The yoke carries a drone's camera from a roll servo behind it. Origin where the roll axis (y, aft) and tilt axis (x) cross; z up; mm.
- Roll servo: a 6 mm boss ends at y 27.1, then a 12-tooth spline, 3.9 across, ends at y 23.6. A 1.7 mm screw enters it from the front. The servo's housing starts at y 28.4.
- Camera: within x ±18.5; through its whole tilt it reaches back to y 14.
- Two pivot barrels, 14.6 across, lie on the tilt axis from x ±22.5 outward. Their lugs are screwed from below against z −4, at (±25.4, 12.5), with 1.7 mm screws.
- Four thin leads come up beside the servo, run to the barrel at −x, and should be hidden.
- Torque is 0.05 N m at most; the camera, at most 40 g, may see 3 g.
- Yearly: 30,000.

Loads are small: 40 g at 3 g is 1.2 N. Room decides the shape. The cross bar lies between y 19.5 and 28, which leaves over 5 mm to the swinging camera and 0.4 mm to the servo's housing. Two arms run forward outside the camera and sit on the barrels with round saddles.

The section is a channel 11 mm high with 1.2 mm walls, open below. It is stiff for its weight, leaves an ABS mould straight down, and hides the leads.

In the bar's middle an 8.6 mm hub holds the spline. Behind the spline a plain 6.3 mm bore passes over the servo's boss with 0.15 mm all round, and steadies the yoke if the spline bends. The hub is cored above to avoid a sink. The screw enters by a counterbore from the front. The hub's bores and its coring lie across the mould's draw, so the mould needs one slide at the back and one at the front. Two bosses in the arms have 1.3 mm pilots for the lugs' screws.

CAD program (FreeCAD, mm):

```python
"""Yoke."""

import math
import FreeCAD as App
import Part
from FreeCAD import Vector

WALL = 1.2
GIMBAL_AT = (0.0, -77.5, 45)
SERVO_BOSS = 6
SERVO_BOSS_H = 2.5
SPLINE_D = 3.9
SPLINE_H = 3.5
YOKE_X, YOKE_KNEE, YOKE_BAR, YOKE_Z = (22.5, 31.3), (19, 18.5), (19.5, 28), (-4, 7)
ROLL_FACE = GIMBAL_AT[1] + YOKE_BAR[1] + 0.4 + WALL  # the top of the roll servo's case, in the drone's frame, where the yoke's origin is GIMBAL_AT
BARREL_SCREW = (25.4, 12.5)
BARREL_D = 14.6
SMALL_PILOT, SMALL_CLEAR, SMALL_BOSS, SMALL_HEAD = 1.3, 2, 3.8, 3.6  # for tapping screws of 1.7 mm


def pairs(points):
    return [(side * x, *rest) for x, *rest in points for side in (1, -1)]


def whole(half):
    """A symmetric outline from its right half."""
    return [*half, *((-x, y) for x, y in reversed(half))]


def inset(points, by):
    """A closed polyline moved to its left, with mitred corners."""
    normals = [Vector(a[1] - b[1], b[0] - a[0], 0).normalize() for a, b in zip(points, [*points[1:], points[0]])]
    moved = [Vector(x, y, 0) + (normals[k - 1] + normals[k]) * (by / (1 + normals[k - 1].dot(normals[k]))) for k, (x, y) in enumerate(points)]
    return [(p.x, p.y) for p in moved]


def ring(points, z):
    return Part.makePolygon([Vector(x, y, z) for x, y in [*points, points[0]]])


def prism(points, z0, z1, draft=1.0):
    """An anticlockwise outline at z0, drawn to z1 with draft."""
    return Part.makeLoft([ring(points, z0), ring(inset(points, abs(z1 - z0) * math.tan(math.radians(draft))), z1)], True, True)


def oblong(x0, x1, y0, y1):
    return [(x0, y0), (x1, y0), (x1, y1), (x0, y1)]


def peg(x, y, z0, z1, d, draft=0.6):
    """A boss or a cored hole of diameter d at z0 that narrows toward z1."""
    length = abs(z1 - z0)
    return Part.makeCone(d / 2, d / 2 - length * math.tan(math.radians(draft)), length, Vector(x, y, z0), Vector(0, 0, z1 - z0))


def rod(start, end, d):
    """A round bar in any direction."""
    way = Vector(*end) - Vector(*start)
    return Part.makeCylinder(d / 2, way.Length, Vector(*start), way)


def spline(start, end, grow=0.0):
    """A servo's output: twelve teeth."""
    way = Vector(*end) - Vector(*start)
    star = []
    for k in range(24):
        r = SPLINE_D / 2 + grow - 0.22 * (k % 2)
        star.append((r * math.cos(k * math.pi / 12), r * math.sin(k * math.pi / 12)))
    place = App.Placement(Vector(*start), App.Rotation(Vector(0, 0, 1), way))
    return prism(star, 0, way.Length, 0).transformed(place.toMatrix())


def yoke_form(wall=0.0):
    """A channel, open below, from barrel to barrel."""
    (inner, outer), front = YOKE_X, 4 - 2 * wall
    half = [(YOKE_KNEE[0] - 2.5, YOKE_BAR[0]), (inner, YOKE_KNEE[1] - 4.5), (inner, front), (outer, front), (outer, YOKE_KNEE[1]), (YOKE_KNEE[0], YOKE_BAR[1])]
    return prism(inset(whole(half), wall), YOKE_Z[0] - bool(wall), YOKE_Z[1] - wall)


def saddles():
    r = BARREL_D / 2
    return [rod((-40, 0, 0), (40, 0, 0), BARREL_D), prism(oblong(-40, 40, -r, r), 0, YOKE_Z[0] - 2, -1)]


ROLL_TIP = ROLL_FACE - GIMBAL_AT[1] - SERVO_BOSS_H - SPLINE_H  # the end of the roll servo's spline, in the yoke's frame


def yoke_sockets():
    """From the back: journal, spline and a pocket that cores out the hub; from the front: the screw."""
    behind = App.Placement(Vector(0, YOKE_BAR[1] + 1, 0), App.Rotation(Vector(1, 0, 0), 90))
    back = rod((0, YOKE_BAR[1] + 3, 0), (0, ROLL_TIP + SPLINE_H - 0.1, 0), SERVO_BOSS + 0.3).fuse(spline((0, ROLL_TIP, 0), (0, YOKE_BAR[1], 0), 0.02))
    back = back.fuse(prism(oblong(-3.2, 3.2, 4.2, YOKE_Z[1] - WALL + 0.1), 0, 8).transformed(behind.toMatrix()))
    return back, rod((0, YOKE_BAR[0] - 3, 0), (0, ROLL_TIP - WALL, 0), SMALL_HEAD).fuse(rod((0, YOKE_BAR[0], 0), (0, ROLL_TIP, 0), SMALL_CLEAR))


room = yoke_form(WALL)
room = room.cut(prism(oblong(-4.5, 4.5, 15, 30), YOKE_Z[1], 0))
room = room.cut([peg(x, y, YOKE_Z[1], YOKE_Z[0] - 2, SMALL_BOSS + 0.4) for x, y in pairs([BARREL_SCREW])])

yoke = yoke_form().cut(room)
yoke = yoke.fuse(rod((0, YOKE_BAR[0] + 0.1, 0), (0, YOKE_BAR[1] - 0.1, 0), 8.6)).removeSplitter()  # hub
yoke = yoke.cut([*saddles(), *yoke_sockets()])
yoke = yoke.cut([peg(x, y, YOKE_Z[0], YOKE_Z[0] + 7, SMALL_PILOT) for x, y in pairs([BARREL_SCREW])])

result = yoke.removeSplitter()
Part.show(result)
```
